A laser head hangs beside a robot's bracket; this part joins the two. Their side faces lie in one plane. Coordinates run from the bracket's first pin, x forward (to the left for someone facing the pins), z up, in mm.

- Bracket: 4 mm pins at (0, 0) and (44, −12), standing 3 mm out; M8 threads at (4, 11) and (32, −3).
- Head: M5 threads at (53.4, 11.3) and (97.1, −40.8). About 5 mm of free space separates the two bodies.
- The head is taken off for service with this part on it, at the M8 threads, and must return within 0.1 mm at its nozzle tip, at (208, −140).
- A push of 200 N, square to the plane at the tip, must not bend the part.
- The M5 screw heads must not stand out.
- Demand is 300 a year.

Both faces lie in one plane, so a flat plate does the job: 6.35 mm of 6061-T6, laser cut, then drilled and countersunk.

The weakest section crosses the gap between bracket and head and is 53 mm long. The push acts 215 mm to one side of its middle and twists it with 43 N·m. That gives 3 × 43,000 / (53 × 6.35²) = 60 MPa of shear, well within the alloy's strength.

For the return, the first pin enters a reamed hole of 4.02 mm. The second enters a slot of the same width that points at the first, so it stops rotation but does not fight over the distance between pins. With 0.02 mm of play over 46 mm, the tip 250 mm away can move about 0.1 mm each way. That uses the whole allowance, and from one end of the play to the other the tip moves twice as far, 0.2 mm, so the pins alone miss the need by 0.1 mm. Whenever the head is fitted, its nozzle must be pressed down until the pins stop it, and held there while the M8 bolts are tightened: the play then lies on the same side each time. The return is still to be tested. Both are cut from one zero.

Hole and slot are blind, which leaves the outer face closed there.

The part in FreeCAD (millimetres):

```python
"""Head plate. The bracket's first pin stands at x 109, z -24; the plate lies on the bracket's face, y 0, and its thickness runs toward +y."""

import FreeCAD as App
import Part
from FreeCAD import Vector

DOWEL_PLAY = 0.02
CLEARANCE = {2.5: 2.9, 3: 3.4, 4: 4.5, 5: 5.5, 6: 6.6, 8: 9}
SUNK_HEAD = 2.24  # ISO 10642, in diameters
DRILL_POINT = 0.3  # 118 degrees, in diameters
HEAD_PLATE_T = 6.35
BRACKET_BOLTS = [(113, -13), (141, -27)]
PLATE_DOWELS = [(109, -24), (153, -36)]
PLATE_SLOT = (4 + DOWEL_PLAY, 5.5, 3.5)  # width, length and depth: the second dowel only keeps the head plate from turning
HEAD_PLATE_OUTLINE = [(162, 3), (132, -2), (102, -2), (102, -24), (116, -42), (169, -42), (203, -82), (233, -82)]
HEAD_AT, HEAD_TILT = (197, -18, -15), 40
HEAD_W = 36
PLATE_SCREWS = [(-25, 24), (-25, -44)]
FLIP = App.Placement(Vector(), App.Rotation(Vector(1, 0, 0), 180))
RIGHT = App.Placement(Vector(), App.Rotation(Vector(1, 0, 0), -90))


def pos(x, y, z):
    return App.Placement(Vector(x, y, z), App.Rotation())


def drill(part, places, d, depth, sunk=False):
    """Cuts a pattern of like holes; each place lies on the face with its z pointing out of the metal."""
    steps = [(d, 0.1), (d, -depth)]
    if sunk:
        mouth = sink_d(d)
        steps[:1] = [(mouth + 0.2, 0.1), (d, (d - mouth) / 2)]
    tool = half_section([(0, 0.1), *steps, (0, -depth - DRILL_POINT * d)]).revolve(Vector(), Vector(0, 0, 1), 360)
    for place in places:
        part = part.cut(tool.transformed(place.toMatrix()))
    return part


def sink_d(d):
    return round(SUNK_HEAD * int(d) + 0.05, 2)


def outline(points):
    """A closed face through (x, z)."""
    corners = [Vector(x, 0, z) for x, z in points]
    return Part.Face(Part.makePolygon(corners + corners[:1]))


def half_section(points):
    """The face of a turned shape, through (diameter, z)."""
    return outline([(d / 2, z) for d, z in points])


HEAD_DOWELS = [pos(x, 0, z) * RIGHT for x, z in PLATE_DOWELS]
HEAD_PLACE = App.Placement(Vector(*HEAD_AT), App.Rotation(Vector(0, 1, 0), -HEAD_TILT))


def plate_slot():
    """The slot points at the first dowel."""
    width, length, depth = PLATE_SLOT
    first, second = [Vector(x, 0, z) for x, z in PLATE_DOWELS]
    along = (second - first).normalize()
    across = Vector(-along.z, 0, along.x)
    r = width / 2
    near = second - along * (length / 2 - r)
    far = second + along * (length / 2 - r)
    wire = Part.Wire([
        Part.LineSegment(near + across * r, far + across * r).toShape(),
        Part.Arc(far + across * r, far + along * r, far - across * r).toShape(),
        Part.LineSegment(far - across * r, near - across * r).toShape(),
        Part.Arc(near - across * r, near - along * r, near + across * r).toShape(),
    ])
    return Part.Face(wire).extrude(Vector(0, depth, 0))


def make_head_plate():
    plate = outline(HEAD_PLATE_OUTLINE).extrude(Vector(0, HEAD_PLATE_T, 0))
    plate = plate.makeFillet(4, [e for e in plate.Edges if e.BoundBox.YLength > HEAD_PLATE_T / 2])
    plate = plate.cut(plate_slot())

    # bolt holes
    plate = drill(plate, [pos(x, HEAD_PLATE_T, z) * RIGHT for x, z in BRACKET_BOLTS], CLEARANCE[8], HEAD_PLATE_T + 1)
    # head screw holes
    plate = drill(plate, [HEAD_PLACE * pos(x, HEAD_W / 2 + HEAD_PLATE_T, z) * RIGHT for x, z in PLATE_SCREWS],
                  CLEARANCE[5], HEAD_PLATE_T + 1, sunk=True)
    # dowel holes
    plate = drill(plate, [seat * FLIP for seat in HEAD_DOWELS[:1]], 4 + DOWEL_PLAY, 4)
    return plate


result = make_head_plate()
Part.show(result)
```
